- Job: housing of a recoil starter. It carries the reel's post and the rope outlet, and lets in the engine's cooling air.
- Datum: engine mounting plane and crank axis; one bolt at 0°.
- Bolts: M6, 13.6 mm flange, three at a time on a 162 mm circle; the cover must fit in 60° steps.
- Post base: disc 62 mm across, 1.6 mm thick, centred, its upper face at 34.2 mm.
- Reel inside: 135 mm across up to 23.4 mm high; 83 mm across up to 30.6 mm.
- Rope outlet: centre at radius 77.5 mm, 141°, height 19 mm; axis heading 105° and rising 29°. It takes an eyelet with a 7 mm shank and a seat with a 19.5 mm foot.
- Loads: 250 N sideways on the post at 17.4 mm; 130 N on the eyelet.
- Air: 2,500 mm² or more; no opening passes a 10 mm ball.
- Height limit 40 mm. Outdoors.
- 200,000 a year.

One sheet has to be housing, bearing support and air grille. I draw it from 0.8 mm DC01, pierce it after drawing and powder coat it. At 200,000 a year the tools pay, and steel lets the post's base be welded in.

The pan is 175 mm across and 35 mm high. Its centre panel is raised 2 mm, and the flat inside it just takes the 62 mm disc, which locates the base roughly before welding.

Six pockets reach down to the mounting plane, each with a 7 mm hole and a flat seat for the bolt's flange. Six holes for three bolts give the 60° steps.

A hump between two pockets ends in a flat square to the rope's axis, with a 7.4 mm hole. Twenty-four teardrop vents, 5 to 7.8 mm wide, open about 3,000 mm² in the face. Thirty wall slots fill the five sectors without the hump. Bends are 1.6 mm or more, twice the sheet. That is enough for a bend, but a draw wants about 4 to 8 times the sheet, 3.2 to 6.4 mm, or it tears. So the tighter radii, the foot's above all, are drawn at 4 mm and struck down to size in a second hit, before piercing.

The model, in FreeCAD:

```python
"""Cover."""

import FreeCAD as App
import Part
from FreeCAD import Vector
from math import acos, atan2, cos, degrees, radians, sin, tan

RIM_D, FACE_Z, PANEL_Z = 175, 33, 35
WALL_R, WALL_SLOPE, CORNER_R = 86.3, 29, 6
PANEL_D, PANEL_FOOT_D = 64, 70
BOLTS, BOLT_PCD, BOLT_D = 6, 162, 7  # ISO 4162 M6 flange bolts on the engine's fan cover
POCKET_R, POCKET_FLARE, POCKET_DRAFT, POCKET_FOOT_R = 8.2, 33, 7, 1.6  # a flat seat for the bolt's 13.6 mm flange
EDGE_R, BLEND_R, FOOT_R = 4, 2.5, 2
VENTS, VENT_ENDS = 24, [(43.8, 5.7, 5), (56.5, -2.3, 7.8)]  # radius, angle and width of each end
SLOT_H, SLOT_ARC, SLOT_SPREAD = 5.4, 16, 9.8
SLOT_RADII, SLOT_SECTORS = (72, 76.8, 81.6), (30, 90, 210, 270, 330)
OUTLET_R, OUTLET_AT, OUTLET_Z, OUTLET_HEADING = 77.5, 141, 19, 105
HUMP_R, HUMP_DRAFT, NOSE_R, NOSE_DRAFT = 12, 8, 87, 3
SCOOP_R, SCOOP_Z, SCOOP_L, SCOOP_SHIFT, SCOOP_DRAFT = 71.5, 9, 40, 11.5, 6
UNDER = 8  # the pan's form runs on this far below the rim
SHEET = 0.8
GUIDE_HOLE_D = 7.4


def polar(r, angle, z=0):
    return Vector(r * cos(radians(angle)), r * sin(radians(angle)), z)


def slope(angle):
    return tan(radians(angle))


UP = Vector(0, 0, 1)
OUTLET = polar(OUTLET_R, OUTLET_AT, OUTLET_Z)
OUTLET_WAY = polar(1, OUTLET_HEADING, slope(WALL_SLOPE)).normalize()
SLOT_ANGLES = [sector + side * SLOT_SPREAD for sector in SLOT_SECTORS for side in (-1, 1)]


def flat(points, radii={}):
    """A flat face; radii holds the rounding of its corners by their index, the first one stays sharp."""
    edges, start = [], points[0]
    for i in range(1, len(points)):
        point, r = points[i], radii.get(i, 0)
        back = (points[i - 1] - point).normalize()
        on = (points[(i + 1) % len(points)] - point).normalize()
        half = back.getAngle(on) / 2
        enter, leave = point + back * (r / tan(half)), point + on * (r / tan(half))
        edges.append(Part.LineSegment(start, enter).toShape())
        if r:
            middle = point + (back + on).normalize() * (r / sin(half) - r)
            edges.append(Part.Arc(enter, middle, leave).toShape())
        start = leave
    edges.append(Part.LineSegment(start, points[0]).toShape())
    return Part.Face(Part.Wire(edges))


def merged(body):
    """The body with its split faces and edges joined, cones included."""
    unify = Part.ShapeUpgrade.UnifySameDomain(body, True, True, True)
    unify.build()
    return unify.shape()


def ring(body, angles):
    """Copies of a body, turned about the cover's axis."""
    return [body.rotated(Vector(0, 0, 0), UP, angle) for angle in angles]


def creases(body):
    """The sharp edges, but for those at the foot of the pan's form."""
    sharp = []
    for edge in body.Edges:
        sides = body.ancestorsOfType(edge, Part.Face)
        if len(sides) == 2 and edge.BoundBox.ZMax > 1 - UNDER:
            middle = edge.valueAt(edge.getParameterByLength(edge.Length / 2))
            normals = [side.normalAt(*side.Surface.parameter(middle)) for side in sides]
            if degrees(normals[0].getAngle(normals[1])) > 2:
                sharp.append(edge)
    return sharp


def outlet_hump(inset):
    """The tunnel over the rope; it ends in the flat for the handle's seat."""
    r = HUMP_R - inset
    x, top = OUTLET.x - r / cos(radians(HUMP_DRAFT)), OUTLET_Z + r
    foot = NOSE_R - inset + UNDER * slope(NOSE_DRAFT)
    section = [(x - (OUTLET_Z + UNDER) * slope(HUMP_DRAFT), -UNDER), (0, -UNDER), (0, top), (x + r * slope(HUMP_DRAFT), top)]
    hump = flat([polar(s, 0, z) for s, z in section], {3: r}).extrude(Vector(0, RIM_D, 0))
    hump = merged(hump.common(Part.makeCone(foot, foot - 50 * slope(NOSE_DRAFT), 50, Vector(0, 0, -UNDER))))
    edges = [e for e in creases(hump) if e.CenterOfMass.x < -1 and e.CenterOfMass.y > 1]
    hump = hump.makeFillet(2 * EDGE_R - inset, edges)
    hump = merged(hump.cut(Part.makeCylinder(2 * RIM_D, 2 * RIM_D, OUTLET - OUTLET_WAY * inset, OUTLET_WAY)))
    edges = [e for e in creases(hump) if e.CenterOfMass.x < -1 and e.CenterOfMass.y > 1]
    return hump.makeFillet(BLEND_R - inset, edges)


def outlet_scoop(inset):
    """The hollow in the wall beside the seat."""
    low, high = SCOOP_Z - inset, SCOOP_Z - inset + FACE_Z

    def section(angle, start, end):
        under, over = [(z - SCOOP_Z) * slope(SCOOP_DRAFT) for z in (low, high)]
        points = [(start - under, low), (end + under, low), (end + over, high), (start - over, high)]
        way = polar(RIM_D, angle + 90)
        return flat([polar(s, angle, z) - way for s, z in points]).extrude(way * 2)

    reach = SCOOP_L / 2 + inset
    scoop = section(0, SCOOP_R - inset, SCOOP_R - inset + SCOOP_L).common(
        section(90, -SCOOP_SHIFT - reach, -SCOOP_SHIFT + reach))
    scoop = merged(scoop)
    scoop = scoop.makeFillet(EDGE_R + inset, [e for e in scoop.Edges if e.BoundBox.ZLength > 1])
    floor = min(scoop.Faces, key=lambda f: f.CenterOfMass.z)
    return scoop.makeFillet(BLEND_R + inset, floor.Edges)


def bolt_pocket(inset):
    """A round nose, its two drafted flanks and the open mouth between them."""
    r = POCKET_R - UNDER * slope(POCKET_DRAFT) + inset / cos(radians(POCKET_DRAFT))
    bolt = Vector(BOLT_PCD / 2, 0, 0)
    section = [(0, -UNDER), (r, -UNDER), (r + (FACE_Z + UNDER) * slope(POCKET_DRAFT), FACE_Z), (0, FACE_Z)]
    side = flat([bolt + polar(s, 90 + POCKET_FLARE, z) for s, z in section])
    nose = side.revolve(bolt, UP, 180 - 2 * POCKET_FLARE)
    flank = side.extrude(polar(40, POCKET_FLARE))
    start = bolt - UP * UNDER
    mouth = flat([start, start + polar(40, -POCKET_FLARE), start + polar(40, POCKET_FLARE)]).extrude(UP * (FACE_Z + UNDER))
    return merged(nose.multiFuse([flank, flank.mirror(Vector(0, 0, 0), Vector(0, 1, 0)), mouth]))


def pan(inset):
    """All that lies under the cover's outside (inset 0) or under its inside (inset SHEET)."""
    wall_r = WALL_R - inset / cos(radians(WALL_SLOPE))
    face_z, panel_z = FACE_Z - inset, PANEL_Z - inset
    lean = inset * tan(atan2(PANEL_Z - FACE_Z, (PANEL_FOOT_D - PANEL_D) / 2) / 2)
    corner = (wall_r - face_z * slope(WALL_SLOPE), face_z)
    panel_foot, panel_edge = (PANEL_FOOT_D / 2 - lean, face_z), (PANEL_D / 2 - lean, panel_z)
    section = [(0, -UNDER), (wall_r + UNDER * slope(WALL_SLOPE), -UNDER), corner, panel_foot, panel_edge, (0, panel_z)]
    radii = {2: CORNER_R - inset, 3: BLEND_R + inset, 4: BLEND_R - inset}
    form = flat([polar(s, SLOT_SECTORS[0], z) for s, z in section], radii).revolve(Vector(0, 0, 0), UP, 360)

    form = merged(form.cut(ring(outlet_scoop(inset), [OUTLET_AT])))
    form = form.makeFillet(EDGE_R + 1 - inset, creases(form))
    form = merged(form.fuse(outlet_hump(inset)))
    form = form.makeFillet(FOOT_R + inset, creases(form))
    form = merged(form.cut(ring(bolt_pocket(inset), [i * 360 / BOLTS for i in range(BOLTS)])))
    form = form.makeFillet(EDGE_R - inset, creases(form))
    form = merged(form.fuse(Part.makeCylinder(0.7 * RIM_D, UNDER + SHEET - inset, Vector(0, 0, -UNDER))))
    return form.makeFillet(POCKET_FOOT_R + inset, [e for e in creases(form) if e.Length < RIM_D])


def vent_cutter():
    """A teardrop: two round ends and their tangents."""
    (a, ra), (b, rb) = [(polar(r, angle), w / 2) for r, angle, w in VENT_ENDS]
    way = (b - a).normalize()
    heading, spread = degrees(atan2(way.y, way.x)), degrees(acos((ra - rb) / (b - a).Length))
    left, right = [polar(1, heading + side * spread) for side in (1, -1)]
    start, corner = a + left * ra, b + right * rb
    edges = [
        Part.Arc(start, a - way * ra, a + right * ra).toShape(),
        Part.LineSegment(a + right * ra, corner).toShape(),
        Part.Arc(corner, b + way * rb, b + left * rb).toShape(),
        Part.LineSegment(b + left * rb, start).toShape(),
    ]
    return Part.Face(Part.Wire(edges)).extrude(UP * PANEL_Z)


def slot_cutter(r):
    # A round-ended wall slot: the opening that its punch leaves, seen from above. The press leaves its edges along the draw
    half = (SLOT_H * slope(WALL_SLOPE) - SHEET / cos(radians(WALL_SLOPE))) / 2
    tip = half / slope(WALL_SLOPE)
    end = SLOT_ARC / 2 - degrees(tip / r)
    edges = []
    for side in (1, -1):
        edges.append(Part.makeCircle(r + side * half, Vector(0, 0, 0), UP, -end, end))
        centre = polar(r, side * end)
        ellipse = Part.Ellipse(centre + polar(tip, side * (end + 90)), polar(r + half, side * end), centre)
        edges.append(Part.ArcOfEllipse(ellipse, radians(-90), radians(90)).toShape())
    return Part.Face(Part.Wire(edges)).extrude(UP * PANEL_Z)


outside, inside = pan(0), pan(SHEET)
cover = merged(outside.common(Part.makeCylinder(RIM_D / 2, 4 * PANEL_Z, Vector(0, 0, -2 * PANEL_Z))))
cover = merged(cover.cut(inside))
cover = cover.cut(ring(vent_cutter(), [i * 360 / VENTS for i in range(VENTS)]))
bolt_hole = Part.makeCylinder(BOLT_D / 2, PANEL_Z, Vector(BOLT_PCD / 2, 0, 0))
cover = cover.cut(ring(bolt_hole, [i * 360 / BOLTS for i in range(BOLTS)]))
for slot_r in SLOT_RADII:
    cover = cover.cut(ring(slot_cutter(slot_r), SLOT_ANGLES))
cover = cover.cut(Part.makeCylinder(GUIDE_HOLE_D / 2, 6 * SHEET, OUTLET - OUTLET_WAY * (3 * SHEET), OUTLET_WAY))

result = cover
Part.show(result)
```
